The last link of a robot's wrist swings ±125° about the bend axis and carries the tool's drive. Datum: wrist centre, tool axis down.

- Between its sides: wrist head, Ø92, from 41 near to 44 far, on a Ø75 neck. Its near end tapers from Ø90 at 24 to Ø62 at 38, then ends in a Ø48 boss.
- Far: reducer, Ø108 pilot, face at 70, eight M5 on Ø122.
- Near: ball bearing, Ø62, from 41 to 53.
- Below: plate, 148 square, at 112; M6 at (±67, ±54) and (±54, ±67), Ø5 pins at (61, 61) and (−61, −61).
- A shaft leans 30°, from the bend axis 92 near to the tool axis 159 down. Two bearings, 42 × 12, start 84 and 114 up the shaft's line from the tool axis; Ø36 bevel gears sit at both ends and mesh with equal ones on the two axes. The one on the tool axis has an end screw, whose head reaches up to 79 down.
- Near lid: Ø84, at 104, four M4 on Ø74.
- Gauge pin: Ø5, near side, 67 behind.

Loads: 50 kg, 520 N m in bend, 370 in twist. Gears need grease and access. 300 yearly.

A fork, a gear case and a leaning bearing housing have to be one stiff piece, so this is a casting. It hangs at the far end of the arm, where weight costs most, which settles aluminium A356. Sand moulds and cores suit 300 a year.

The fork's inner faces stand at 42 and 47 mm, 1 and 3 mm beyond the ends of the wrist head. The leaning bearing housing, Ø56, bulges through the near face and clears the head's taper by 3.3 mm. A bridge joins the two sides above the square foot.

The leaning shaft decides the near side. It swells into a dome round the upper gears and runs down in a slope to the foot. Both shaft bearings sit in one Ø42 bore, cut from below in a single pass on an angle plate, so they are in line. A circlip groove below the lower bearing keeps them in.

The dome's round opening gives access to the upper gears. Two Ø16 windows in the slope are for greasing, with four M4 threads for a lid over them. An M6 nipple and an M8 outlet serve the chamber round the upper gears. The lower gears lie in a second chamber, open to the foot. The two chambers meet only in slits about 1 mm high, too fine for a sand core, so without ports of their own the lower gears would get fresh grease only through the shaft's bearings. The foot's far edge therefore has an M6 nipple and an M8 outlet for them too, 104 down and 30 to either side of the tool axis, each with a Ø5 hole 36 deep into the lower chamber. Both sit in Ø12 spot faces, 2 deep, because the cast edge has a 1 mm step at that height.

The model, in build123d:

```python
"""Bending body."""

import math
from functools import cache
from typing import NamedTuple
from build123d import *

PITCH = {3: 0.5, 4: 0.7, 5: 0.8, 6: 1, 8: 1.25, 10: 1.5, 12: 1.75, 16: 2, 20: 2.5}
WRIST_GAUGE = 5
STOCK = 3  # machining stock on castings
LEAD = 0.5  # lead-in chamfer
NIP = 0.02  # interference of a bearing's ring: k6 journals, N7 bores
POINT, REAM_POINT = (math.tan(math.radians(90 - angle / 2)) for angle in (140, 118))  # a drill's point, per radius; of the one before a reamer
UP, DOWN, REAR, FRONT, FAR, NEAR = (Vector(*v) for v in ((0, 0, 1), (0, 0, -1), (1, 0, 0), (-1, 0, 0), (0, 1, 0), (0, -1, 0)))


class Holes(NamedTuple):
    spots: list
    out: Vector
    d: float
    depth: float
    kind: str = "drill"  # drill, tap or ream
    blind: bool = False
    sink: tuple = ()  # counterbore: diameter, depth; a depth of 0 is a countersink

    def point(self):
        return REAM_POINT if self.kind == "ream" else POINT

    def cutters(self):
        r = self.d / 2
        core = r - PITCH[self.d] / 2 if self.kind == "tap" else r - 0.1 * (self.kind == "ream")
        tip = self.depth + (2.5 * PITCH[self.d] if self.kind == "tap" else 1.5 * (self.kind == "ream"))
        mouth = [(0, 1), (r, 1)]
        if self.sink:
            wide, deep = self.sink[0] / 2, self.sink[1]
            mouth = [(0, 1), (wide, 1), (wide, -deep), (r, -deep or r - wide)]
        end = [(r, -self.depth), (core, -self.depth), (core, -tip), (0, -tip - core * self.point())] if self.blind else [(r, -self.depth - 1), (0, -self.depth - 1)]
        hole = lathe_solid(list(dict.fromkeys(mouth + end)))
        return [facing(p, self.out) * hole for p in self.spots]

    def heads(self, lift=0):
        """Where screw heads bear: on the counterbore's floor, or lift above the mouth."""
        return [facing(Vector(p) + self.out * (lift or -(self.sink or (0, 0))[1]), self.out) for p in self.spots]


class Seat(NamedTuple):
    """A bore or recess from its mouth; cored is the diameter that is open already, and the floor has stock from ledge outward."""
    at: Vector
    out: Vector
    d: float
    depth: float
    cored: float = 0
    lead: float = LEAD
    ledge: float = 0

    def cutters(self):
        r = self.d / 2
        return [facing(self.at, self.out) * lathe_solid(list(dict.fromkeys([(0, STOCK + 1), (r + self.lead, STOCK + 1), (r + self.lead, 0), (r, -self.lead), (r, -self.depth), (0, -self.depth)])))]


class Flat(NamedTuple):
    """A face taken down to size: round (a diameter, open inside cored) or oblong (two sides)."""
    at: Vector
    out: Vector
    size: object
    cored: float = 0
    stock: float = STOCK

    def cutters(self):
        if isinstance(self.size, tuple):
            w, h = self.size
            return [facing(self.at, self.out) * Pos(-w / 2, -h / 2) * Solid.make_box(w, h, self.stock + 1)]
        return [facing(self.at, self.out) * Solid.make_cylinder(self.size / 2, self.stock + 1)]


class Groove(NamedTuple):
    """A ring groove between two diameters, from at into the piece."""
    at: Vector
    out: Vector
    inner: float
    outer: float
    depth: float

    def cutters(self):
        return [facing(self.at, self.out) * lathe_solid([(self.inner / 2, 0), (self.outer / 2, 0), (self.outer / 2, -self.depth), (self.inner / 2, -self.depth)])]


def tapped(spots, out, d, depth, blind=True):
    return Holes(spots, out, d, depth, "tap", blind)


def reamed(spots, out, d, depth, blind=True):
    return Holes(spots, out, d, depth, "ream", blind)


def zeroing(at, out, gauge, depth, blind=True):
    """Each axis has two such holes, one in either link. They are in line at the axis's zero only, where one gauge pin passes through the first into the second"""
    return reamed([at], out, gauge, depth, blind)


def machine(features):
    add([cutter for feature in features for cutter in feature.cutters()], mode=Mode.SUBTRACT)


def polar(r, angle):
    return r * math.cos(math.radians(angle)), r * math.sin(math.radians(angle))


def facing(at, z, x=None):
    return Plane(origin=at, z_dir=z, x_dir=x or (FAR if abs(Vector(z).X) > 0.9 else REAR)).location


def ring(centre, axis, r, n, start=0, step=None):
    """n points round an axis, counted from x (from y, round the x axis)."""
    u, v = (FAR, UP) if axis.X else (REAR, UP) if axis.Y else (REAR, FAR)
    return [Vector(centre) + u * a + v * b for a, b in (polar(r, start + k * (step or 360 / n)) for k in range(n))]


def rod(at, along, d, length):
    return Solid.make_cylinder(d / 2, length, Plane(origin=at, z_dir=along))


def lathe_solid(outline):
    return Solid.revolve(Face(Wire.make_polygon([(r, 0, z) for r, z in outline])), 360, Axis.Z)


def outline_of(points):
    """A face from corners (x, y) or (x, y, radius)."""
    with BuildSketch() as sketch:
        Polygon(*[p[:2] for p in points], align=None)
        for x, y, r in (p for p in points if len(p) > 2):
            fillet(sketch.vertices().sort_by_distance((x, y, 0))[0], r)
    face = sketch.face()
    return face if face.normal_at().Z > 0 else -face


def across(face, y0, y1, draft=0, edge=0):
    """A side-view outline drawn out from y0 to y1; with draft it narrows toward y1, where edge rounds it."""
    side = Plane.XZ.offset(-y0) * face
    with BuildPart() as prism:
        extrude(side if y1 < y0 else -side, abs(y1 - y0), taper=draft)
        if edge:
            fillet(prism.faces().sort_by(Axis.Y)[0 if y1 < y0 else -1].edges(), edge)
    return prism.solid()


def lengthwise(face, x0, x1, edge=0):
    """An end-view outline (y, z) drawn out from x0 to x1; edge rounds it at x0."""
    with BuildPart() as prism:
        extrude(Plane.YZ.offset(x0) * face, x1 - x0)
        if edge:
            fillet(prism.faces().sort_by(Axis.X)[0].edges(), edge)
    return prism.solid()


def about(at, axis, outline):
    return facing(at, axis) * lathe_solid(outline)


CIRCLIP_T = 1.75
CIRCLIPS = {42: (44.5, 5.9, 4.1, 7.1), 47: (49.5, 6.4, 4.4, 7.3)}  # DIN 472, by bore: groove, height of the lugs, width of the back, gap as fitted
SLEEVE_D = 40
SIDE_BEARING = (SLEEVE_D, 62, 12)
SLANT_BEARING = (20, 42, 12)
BEND_ZERO_X = 67
SLANT_ANGLE, SLANT_L = 30, 184  # between the two apexes
SLANT_WAY = Vector(0, -math.sin(math.radians(SLANT_ANGLE)), math.cos(math.radians(SLANT_ANGLE)))
LOWER_APEX = Vector(0, 0, -SLANT_WAY.Z * SLANT_L)
SLANT_SEATS = (84, 114)
BODY_HALF, BODY_DROP, NEAR_ARM, FAR_ARM, BEND_SEAT, BEND_CASE_D, BEND_BOLT_R, DOME_Y = 74, 112, 42, 47, 70, 108, 61, 104
LID_BOLT_R = 37
SLOPE_TOP = 44
SLOPE_OUT = Vector(0, SLOPE_TOP - BODY_DROP, BODY_HALF - DOME_Y).normalized()
SLOPE = Plane(origin=(0, -BODY_HALF, -BODY_DROP), x_dir=REAR, z_dir=SLOPE_OUT)
SLOPE_SPOTS = [(0, 12), (-40, 34), (40, 34), (0, 63)]
CORNER_SPOTS = [p for a in (-1, 1) for b in (-1, 1) for p in ((67 * a, 54 * b), (54 * a, 67 * b))]
CORNER_DOWELS = [(-61, -61), (61, 61)]
SQUARE = [p for a, b in ((1, 1), (-1, 1), (-1, -1), (1, -1)) for p in [(a * BODY_HALF, b * (BODY_HALF - 14)), (a * (BODY_HALF - 14), b * BODY_HALF)][::a * b]]
LID_TAPS = tapped(ring(NEAR * DOME_Y, NEAR, LID_BOLT_R, 4, 45), NEAR, 4, 8)
SLOPE_TAPS = tapped([SLOPE.from_local_coords(p) for p in SLOPE_SPOTS], SLOPE_OUT, 4, 7)
DOME_NIPPLE, DOME_OUTLET = tapped([(0, -55, 73)], UP, 6, 17, False), tapped([(61, -61, -75)], REAR, 8, 14, False)
FOOT_NIPPLE, FOOT_OUTLET = (tapped([(x, BODY_HALF, -104)], FAR, m, m + 4, False)._replace(sink=(12, 2)) for x, m in ((-30, 6), (30, 8)))  # for the lower gears; spot-faced, as the foot's edge has a step here
FOOT_GREASE_WAYS = [Holes(port.spots, port.out, 5, 36, blind=True) for port in (FOOT_NIPPLE, FOOT_OUTLET)]  # on into the lower chamber
BENDING_BODY_HOLES = [SLOPE_TAPS, DOME_NIPPLE, DOME_OUTLET, FOOT_NIPPLE, FOOT_OUTLET, *FOOT_GREASE_WAYS]
BEND_ZERO = zeroing((BEND_ZERO_X, -74, 0), NEAR, WRIST_GAUGE, 74 - NEAR_ARM, False)._replace(sink=(8, 10))
BENDING_BODY_CUTS = [
    Flat(DOWN * BODY_DROP, DOWN, (2 * BODY_HALF + 2, 2 * BODY_HALF + 6)), tapped([(*p, -BODY_DROP) for p in CORNER_SPOTS], DOWN, 6, 14), Holes([(*p, -BODY_DROP) for p in CORNER_DOWELS], DOWN, 5, 7, "ream", True),
    Flat(FAR * BEND_SEAT, FAR, 140, 100), Seat(FAR * BEND_SEAT, FAR, BEND_CASE_D, BEND_SEAT - FAR_ARM + 1, BEND_CASE_D - 2 * STOCK), tapped(ring(FAR * BEND_SEAT, FAR, BEND_BOLT_R, 8, 22.5), FAR, 5, 14),
    Flat(NEAR * DOME_Y, NEAR, 90, 60), Seat(NEAR * 56, NEAR, SIDE_BEARING[1] - NIP, 56 - NEAR_ARM + 1, SIDE_BEARING[1] - 2 * STOCK), LID_TAPS, BEND_ZERO,
    Seat(LOWER_APEX + SLANT_WAY * 78, -SLANT_WAY, SLANT_BEARING[1] - NIP, SLANT_SEATS[1] + SLANT_BEARING[2] - 78, 38), Groove(LOWER_APEX + SLANT_WAY * (SLANT_SEATS[0] - CIRCLIP_T - 0.1), -SLANT_WAY, SLANT_BEARING[1] - 1, CIRCLIPS[42][0], CIRCLIP_T + 0.1),
    *BENDING_BODY_HOLES]


@cache
def bending_body_casting():
    under, wall = -BODY_DROP - STOCK, 9
    with BuildPart() as body:
        extrude(Plane.XY.offset(under) * outline_of([(*p, 3) for p in SQUARE]), 11)
        add([across(outline_of([(-BODY_HALF, under + 10), (BODY_HALF, under + 10), (BODY_HALF - 2, -94), (2 - BODY_HALF, -94)]), a * 45, a * 62) for a in (-1, 1)])
        add(across(outline_of([(-62, under + 10), (62, under + 10), (61, -94), (-61, -94)]), 61, BODY_HALF - 1))
        add(across(outline_of([(-BODY_HALF + 1, -105), (BODY_HALF - 1, -105), (34, -74, 10), (-34, -74, 10)]), FAR_ARM + 1, -NEAR_ARM - 1))  # bridge
        add(across(outline_of([(-60, -105), (60, -105), (52, -40), (-52, -40)]), FAR_ARM, BEND_SEAT - 4, 0, 4))
        add(about((0, 0, 0), FAR, [(0, FAR_ARM), (66, FAR_ARM), (69, FAR_ARM + 3), (68, BEND_SEAT + STOCK), (0, BEND_SEAT + STOCK)]))
        add(about((0, 0, 0), NEAR, [(0, NEAR_ARM), (70, NEAR_ARM), (73, NEAR_ARM + 3), (73, 62), (70, 65), (66, 66), (58, 86), (SLOPE_TOP, DOME_Y), (SLOPE_TOP - 1, DOME_Y + STOCK), (0, DOME_Y + STOCK)]))
        add(lengthwise(outline_of([(-NEAR_ARM, -20), (-80, -20), (-DOME_Y, -SLOPE_TOP, 4), (-BODY_HALF, -BODY_DROP), (-NEAR_ARM, -BODY_DROP)]), -61, 61))
        add(lathe_solid([(0, -80), (24, -80), (19, -66), (0, -66)]))  # over the end screw of the last bevel gear
        with BuildPart(mode=Mode.SUBTRACT):  # grease chambers
            add(about((0, 0, 0), NEAR, [(0, NEAR_ARM - 1), (SIDE_BEARING[1] / 2 - STOCK, NEAR_ARM - 1), (SIDE_BEARING[1] / 2 - STOCK, 56), (40, 56), (44, 51), (58, 51), (56, 64), (48, 82), (32.5, 92), (32.5, DOME_Y + 5), (0, DOME_Y + 5)]))
            add(lathe_solid([(0, under - 1), (54, under - 1), (54, -104), (26, -83), (15, -83), (12, -74), (0, -74)]))
            add(lengthwise(outline_of([(-NEAR_ARM - wall, -40), (-58, -40), (-58, -29), (-76, -29), (-86, -45), (-63, -100), (-NEAR_ARM - wall, -100)]), wall - 56, 56 - wall))
        add(about(LOWER_APEX, SLANT_WAY, [(0, 78), (28, 78), (28, 130), (0, 130)]))
        add(about(LOWER_APEX, SLANT_WAY, [(0, 45), (23, 45), (23, 78), (19, 78), (19, 132), (21, 140), (21, 163), (0, 163)]), mode=Mode.SUBTRACT)
        add([rod(SLOPE.from_local_coords((x, 53, 1)), -SLOPE_OUT, 16, 22) for x in (-31, 31)], mode=Mode.SUBTRACT)  # greasing windows
        add([rod(NEAR * (NEAR_ARM - 1), NEAR, SIDE_BEARING[1] - 2 * STOCK, 20), rod(FAR * (FAR_ARM - 1), FAR, BEND_CASE_D - 2 * STOCK, 30)], mode=Mode.SUBTRACT)
    return body.part


casting = bending_body_casting()
features = BENDING_BODY_CUTS

with BuildPart() as piece:
    add(casting)
    machine(features)

result = piece.part
```
